Between the fuse gear at 12 kV and the earthed trip shaft of our switch runs one pull rod per pole. It passes on the movement of a blown fuse's striker.

- Front end: a 4 mm pin in a bell crank. Take this pin as the datum.
- Rear end: a 4 mm pin in the trip shaft's lever, 236 behind and 79 above the first.
- Both pins lie across the rod. Crank and lever are 4 thick and in one plane, and the rod runs beside them. The pins leave 6.3 for rod and play.
- Pull: about 37 N (estimate), more for a moment when the striker hits. Travel is about 8 mm.
- Room: from 75 to 235 along the rod there is a free radius of 9 round its line, under an insulating strut. Nearer the front pin keep to a radius of 6.

Dust and condensation settle on it, and it must still insulate. Flame-retardant, −5 to +40 °C. Please plan for 3,600 a year.

Insulation sets the form of this rod, since the pull is small. It is moulded in flame-retardant PBT with glass fibre, which insulates and is stiff enough for a long thin part.

The pins are √(236² + 79²) = 248.9 mm apart. Between them runs a round shank of 5 diameter, 19.6 mm² in section, so 37 N gives 1.9 MPa and leaves plenty for the striker's jerk.

A wet, dusty rod could leak along its surface. Four thin discs of 15 diameter, 14 apart, interrupt the film, and each adds about 10 mm to the path. They sit 86 to 128 from the front pin, where the free radius is 9. Further forward the rod has to keep to a radius of 6.

The eyes are 10 in diameter and 6 thick, which leaves 0.3 of play beside crank and lever. Their 4.2 holes turn freely on the pins. Beside a hole 5.8 x 6 = 35 mm² remain, more than in the shank. The mould parts along the rod's axis, so discs and eyes come out without slides.

CAD program (CadQuery, mm):

```python
"""Trip rod. An insulating pull rod with four small sheds, along +y."""

import math
import cadquery as cq

DRAFT = 1


def plus(a, b):
    return a[0] + b[0], a[1] + b[1]


TRIP = (-29, 171)
POLE_Y = -287
CLIP_Z = 127
CRANK_LOW = (15, -6)
LINK_BORE = 4.2
TRIP_ROD_EYE = 6
TRIP_LEVER_PIN = (-7, 29)
COLUMN = (POLE_Y, CLIP_Z)


def drafted(sketch, thickness):
    """A moulded wall, parted on the sketch's plane."""
    return sketch.extrude(thickness / 2, both=True, taper=DRAFT)


def bore(d, *centres):
    """Holes right through along x, the way the pins lie."""
    return cq.Workplane("YZ", origin=(-600, 0, 0)).pushPoints(centres).circle(d / 2).extrude(1200)


length, r = math.dist(plus(COLUMN, CRANK_LOW), plus(TRIP, TRIP_LEVER_PIN)), 2.5
sheds = [p for y in range(86, 129, 14) for p in ((y - 1.3, r), (y - 0.9, 7.5), (y + 0.9, 7.5), (y + 1.3, r))]
rod = (
    cq.Workplane("YZ")
    .polyline([(0, 0), (0, r), *sheds, (length, r), (length, 0)])
    .close()
    .revolve(360, (0, 0, 0), (1, 0, 0))
    .edges("%CIRCLE")
    .edges(cq.selectors.BoxSelector((-10, 80, -10), (10, 135, 10)))
    .fillet(0.6)
)
for y in (0, length):
    rod = rod.union(drafted(cq.Workplane("YZ").center(y, 0).circle(10 / 2), TRIP_ROD_EYE))
rod = rod.cut(bore(LINK_BORE, (0, 0), (length, 0)))

result = rod
```
